Staff change a robot's two batteries through a rear door, and something must close the battery bay behind them. Heights are from the top of the 4 mm chassis plate. The plate has two slots, 18 x 4 mm, 50 mm to each side of the middle. Above the batteries a fixed steel lip offers two M4 threads, 18 mm to each side and 187.5 mm up. A foam cushion, 100 x 70 mm, goes between the closure and the rear battery, centred 89 mm up. The batteries weigh 12.8 kg together and can press back with 63 N in a knock. The door's opening is 330 mm wide and reaches from 2 mm below the plate's top to 210 mm above it. Yearly need: 200.

Two screws at the top are easy to reach through the door; screws at the bottom are not. The gate therefore hooks in below and is screwed only above.

It is a flat 2 mm steel sheet, laser-cut and zinc-plated, 120 mm wide and 195.5 mm high. Two tongues, 14 mm wide and 6 mm long, drop into the slots and bear on their rear edges. To take the gate out, staff lift it 7 mm; its top is then at 202.5 mm, still inside the opening.

As a beam between tongues and screws, about 189 mm, it sees at most 63 x 189/4 = 3,000 N·mm. The section modulus is 120 x 2²/6 = 80 mm³, so the stress is 37 MPa and the sheet bows about half a millimetre. No folded edge is needed. The width also backs the whole cushion.

The part in build123d (millimetres):

```python
"""Battery gate. Its y is the height over the chassis."""

from build123d import *

clear = {3: 3.4, 4: 4.5, 5: 5.5, 6: 6.6, 8: 9}  # clearance holes
chassis_z = 100
chassis_t = 4
chassis_top = chassis_z + chassis_t
battery = (181, 77, 167)
box_t = 1.5
mat_t = 4
battery_z = chassis_top + box_t + mat_t
battery_top = battery_z + battery[2]
strap_t = 2
strap_play = 2
strap_screws = 36
strap_lip = 20
gate_w, gate_tongue, gate_tongue_x = 120, (14, 6), 50
CUT = Mode.SUBTRACT


def pair(x, y):
    return [(x, y), (-x, y)]


def holes(d, spots):
    """Round holes in the sketch in hand."""
    with Locations(*spots):
        Circle(d / 2, mode=CUT)


strap_z = battery_top + strap_play + strap_t / 2
gate_top = strap_z + strap_lip
gate_spots = pair(strap_screws / 2, gate_top - 8)

with BuildPart() as gate:
    with BuildSketch():
        with Locations((0, (gate_top - chassis_top) / 2)):
            RectangleRounded(gate_w, gate_top - chassis_top, 2)
        with Locations(*pair(gate_tongue_x, 0)):
            RectangleRounded(gate_tongue[0], 2 * gate_tongue[1], 2)
        holes(clear[4], [(x, z - chassis_top) for x, z in gate_spots])
    extrude(amount=strap_t)

result = gate.part
```
